- Thumb lever on the hub of a winch handle; it turns a lock spindle 22.5° anticlockwise to open.
- Datum: spindle axis, z = 0 on the hub's top face, 0° along the arm.
- Spindle: 8 mm, up to z 9.2, with a 3 mm cross hole at z 3.5, square to the arm. A 3 × 20 mm pin goes through it.
- Hub: a 16 mm well, with a round-ended notch 4 mm wide and 3.5 mm deep. The notch's end centres are at radius 12, at 1° and 21.5° anticlockwise. It must stop the switch at 0° and 22.5°.
- Return spring: a 1.4 mm wire leg at radius 6.8 and 180°, up to z 4.5.
- The arm climbs at 12° from 19 mm out.
- Loads: 15 N from a gloved thumb; 100 N upward from the hub, passed on to the pin.
- Sun and salt spray. 8,000 a year.

A gloved thumb wants a long lever, so a fin reaches 27.5 mm along the arm and stands 17 mm high. Its underside rises towards the tip to clear the climbing arm.

The piece is moulded in glass-filled PBT. A spigot of 15.7 mm turns in the well. Its 3.6 mm lug has 0.2 mm a side in the notch, worth 1° at its radius, which makes the swing exactly 22.5°.

The pin has almost 6 mm of plastic on each side of the spindle. A 100 N pull is spread over about 35 mm², or 3 MPa.

The fin is hollow from below, and slots core out the thick wall round the spindle. Only one slot, 1.7 mm wide, admits the spring's leg. The other two are 1.2 mm, so the spring cannot go in the wrong one. Side cores form the pin hole.

The part in FreeCAD (millimetres):

```python
"""Switch. Its origin is on the spindle's axis, 0.5 mm above the hub's top face; the arm runs along +Y.
hub_h and pin_z are heights above the arm's face that lies on the winch."""

import math
import FreeCAD as App
import Part
from FreeCAD import Vector


def tan(degrees):
    return math.tan(math.radians(degrees))


def polar(r, degrees):
    return r * math.cos(math.radians(degrees)), r * math.sin(math.radians(degrees))


hub_h = 17
seat_h = 0.8
hub_seat = hub_h + seat_h
switch_rows = [(0, 10.7, 30, 3), (3.5, 10.6, 30, 2.8), (18, 6, 20, 2.2)]  # height, radius, the fin's reach and half width
cheek_l, cheek_in = 5, 0.4
crest_h, crest_y, crest_slope, crest_r = 17, 18, 9, 0.8
fin_l, fin_heel, fin_lift, fin_tip = 27.5, 14, 2.5, 2
run_play = 0.3
lock_play = 0.5
core_draft = 0.6
well_d = 16
pin_d = 3
pin_z = 21.3
spigot_l, socket_d, socket_depth, lug_w, lug_at = 3, 8.3, 13, 3.6, 11.5
room_rows = [(0, (9, 22), (13.6, 6)), (13, (7.5, 16), (8.6, 4.4))]  # height, centres and widths of the fin's hollow
slot_at, slot_l, slot_w, slot_depth, coring_w = 7.1, 2.9, 1.7, 8, 1.2
switch_z = hub_seat + lock_play


def teardrop(z, centres, widths):
    """Two round ends on the y axis, joined by tangents."""
    (y0, y1), r0, r1 = centres, widths[0] / 2, widths[1] / 2
    lean = math.degrees(math.asin((r0 - r1) / (y1 - y0)))
    (x0, dy0), (x1, dy1) = polar(r0, lean), polar(r1, lean)
    a, b = Vector(-x0, y0 + dy0, z), Vector(x0, y0 + dy0, z)
    c, d = Vector(x1, y1 + dy1, z), Vector(-x1, y1 + dy1, z)
    return Part.Wire([
        Part.Arc(a, Vector(0, y0 - r0, z), b).toShape(),
        Part.LineSegment(b, c).toShape(),
        Part.Arc(c, Vector(0, y1 + r1, z), d).toShape(),
        Part.LineSegment(d, a).toShape(),
    ])


def outline(z, r, reach, nose):
    """The switch's section at one height."""
    arc = Part.Arc(Vector(-r, 0, z), Vector(0, -r, z), Vector(r, 0, z)).toShape()
    sides = Part.makePolygon([
        Vector(r, 0, z),
        Vector(r - cheek_in, cheek_l, z),
        Vector(nose, reach, z),
        Vector(-nose, reach, z),
        Vector(cheek_in - r, cheek_l, z),
        Vector(-r, 0, z),
    ])
    return Part.Wire([arc] + sides.Edges)


def drafted_slot(z, height, centres, width, draft):
    """A slot on the y axis that narrows upwards."""
    top_width = width - 2 * height * tan(draft)
    return Part.makeLoft([
        teardrop(z, centres, (width, width)),
        teardrop(z + height, centres, (top_width, top_width)),
    ], True, True)


def wall_slot(width, angle):
    """A radial slot in the spigot's wall, open at the spigot's end."""
    half = (slot_l - width) / 2
    slot = drafted_slot(-spigot_l, slot_depth, (slot_at - half, slot_at + half), width, core_draft)
    return slot.rotated(Vector(0, 0, 0), Vector(0, 0, 1), angle - 90)


def fillet_top(shape):
    """Rounds all edges of the highest face."""
    top = max(shape.Faces, key=lambda face: face.CenterOfMass.z)
    return shape.makeFillet(crest_r, top.Edges)


back = -switch_rows[0][1] - 1

# runs in the hub's well; its lug swings in the notch
spigot_r = (well_d - run_play) / 2
lug = Part.Face(teardrop(-spigot_l, (0, lug_at), (lug_w, lug_w))).extrude(Vector(0, 0, spigot_l))
spigot = Part.makeCylinder(spigot_r, spigot_l, Vector(0, 0, -spigot_l)).fuse(lug).removeSplitter()

# the spigot's outline goes on up through the room and widens
core = Part.makeCone(spigot_r, spigot_r + crest_h * tan(core_draft), crest_h)
core = core.fuse(drafted_slot(0, crest_h, (0, lug_at), lug_w, -core_draft)).removeSplitter()

room = fillet_top(Part.makeLoft([teardrop(*row) for row in room_rows], True)).cut(core)

side_points = [
    (back, 0), (fin_heel, 0), (fin_l, fin_lift), (fin_l, fin_lift + fin_tip), (crest_y, crest_h),
    (back, crest_h - (crest_y - back) * tan(crest_slope)), (back, 0),
]
side = Part.Face(Part.makePolygon([Vector(back, y, z) for y, z in side_points])).extrude(Vector(-2 * back, 0, 0))

switch = Part.makeLoft([outline(*row) for row in switch_rows], True, True).common(side)
switch = fillet_top(switch).cut(room).fuse(spigot).removeSplitter()

socket = Part.makeCone(
    socket_d / 2, socket_d / 2 - socket_depth * tan(core_draft), socket_depth, Vector(0, 0, -spigot_l)
)
switch = switch.cut(socket)

# one slot takes the spring's upper leg; the two that core out the wall are too narrow for the wire
switch = switch.cut(wall_slot(slot_w, 270))
for angle in (225, 315):
    switch = switch.cut(wall_slot(coring_w, angle))

pin = Part.makeCylinder(pin_d / 2, -2 * back)
pin.Placement = App.Placement(Vector(back, 0, pin_z - switch_z), App.Rotation(Vector(1, 1, 1), 120))
switch = switch.cut(pin).removeSplitter()

result = switch
Part.show(result)
```
